Two of these hold a grip bar in front of a smoker's hot curved door, whose outside has a radius of 350 mm about the drum's axis. With angles measured from the drum's top toward the front, the bar's axis lies at radius 413 and 100°; the bar is 144 long, with an insulating washer 2 thick and 18 across at each end and an M6 thread in it; a flat strip 30 wide and 3 thick crosses the door's lower edge from 94.4° to 99.3°, and a heat shield 45 high stands on the door at 91°, between the two. The cook lifts with up to 100 N on the bar, the door may reach 160 °C, and the yearly number is 480.

A flat plate set across the door does this without bending. I laser cut it from 6 mm mild steel.

Its foot follows the door's curve from 85° to 94.2°, a weld of 56 mm. There it steps out by 3.5 to pass over the border strip. The strip is flat on a round door, so its edges stand 3.3 off the curve; the step clears them.

From the foot the plate narrows to an eye of 11 radius round a 6.6 hole for the M6 screw. The eye just covers the 18 mm washer. The upper side bulges outward, so halfway to the eye the plate is still some 86 wide, as broad as at the door. That backs the ends of the heat shield, but it does nothing to hold back heat: the eye gets hot. The insulating washer slows the heat on its way to the bar, but the steel screw leads heat past it, so the bar gets hot too and is no bare grip: the hand holds the wire coil round it, which touches the bar only at its ends.

Strength is no issue: half the lift, 50 N, at 63 from the door is 3.2 Nm, about 1 MPa over the foot. The edges are tumbled before painting, as hands come near.

The part in FreeCAD (millimetres):

```python
"""Door standoff."""

from math import cos, degrees, radians, sin

import FreeCAD as App
import Part
from FreeCAD import Vector

PLATE = 6
M6_HOLE = 6.6
RADIUS = 350
SILL = 97
GRIP = (413, 100)
LAP = 14
STRIP = 30
STRIP_STEP = 3.5
STANDOFF_EYE = 11
STANDOFF_ROOT = 12


def polar(r, angle):
    return Vector(r * cos(radians(angle)), r * sin(radians(angle)), 0)


def rim(r, angle):
    """A point of a drum's section."""
    return polar(r, 90 + angle)


def span(length, r):
    """The angle of an arc."""
    return degrees(length / r)


r, grip, root = RADIUS, rim(*GRIP), SILL - STANDOFF_ROOT
edge, step = SILL + span(LAP - 1, r), SILL + span(LAP - STRIP - 1, r)
crest = grip + rim(STANDOFF_EYE, GRIP[1])

# The lower side runs towards a point of the eye and ends where it first meets the eye's circle
heel = rim(r + STRIP_STEP, edge)
aim = grip + rim(STANDOFF_EYE, 205)
along = (heel - aim).normalize()
foot = aim + along * (2 * (grip - aim).dot(along))

inner_root = rim(r, root)
outer_root = rim(r + 6, root)
outer_step = rim(r + STRIP_STEP, step)

# The upper side is an arc that leaves the eye tangentially; its middle lies
# on the bisector of the tangent and the chord
chord = outer_root - crest
bisector = rim(1, GRIP[1] - 90) + chord * (1 / chord.Length)
upper_middle = crest + bisector * (chord.Length / bisector.dot(bisector))

outline = Part.Wire([
    Part.LineSegment(heel, foot).toShape(),
    Part.Arc(foot, grip + rim(STANDOFF_EYE, 150), crest).toShape(),
    Part.Arc(crest, upper_middle, outer_root).toShape(),
    Part.LineSegment(outer_root, inner_root).toShape(),
    Part.Arc(inner_root, rim(r, (root + step) / 2), rim(r, step)).toShape(),
    Part.LineSegment(rim(r, step), outer_step).toShape(),
    Part.Arc(outer_step, rim(r + STRIP_STEP, (step + edge) / 2), heel).toShape(),
])

plate = Part.Face(outline).extrude(Vector(0, 0, PLATE))
plate = plate.cut(Part.makeCylinder(M6_HOLE / 2, PLATE, grip))

result = plate.translated(Vector(0, 0, -PLATE / 2))
Part.show(result)
```
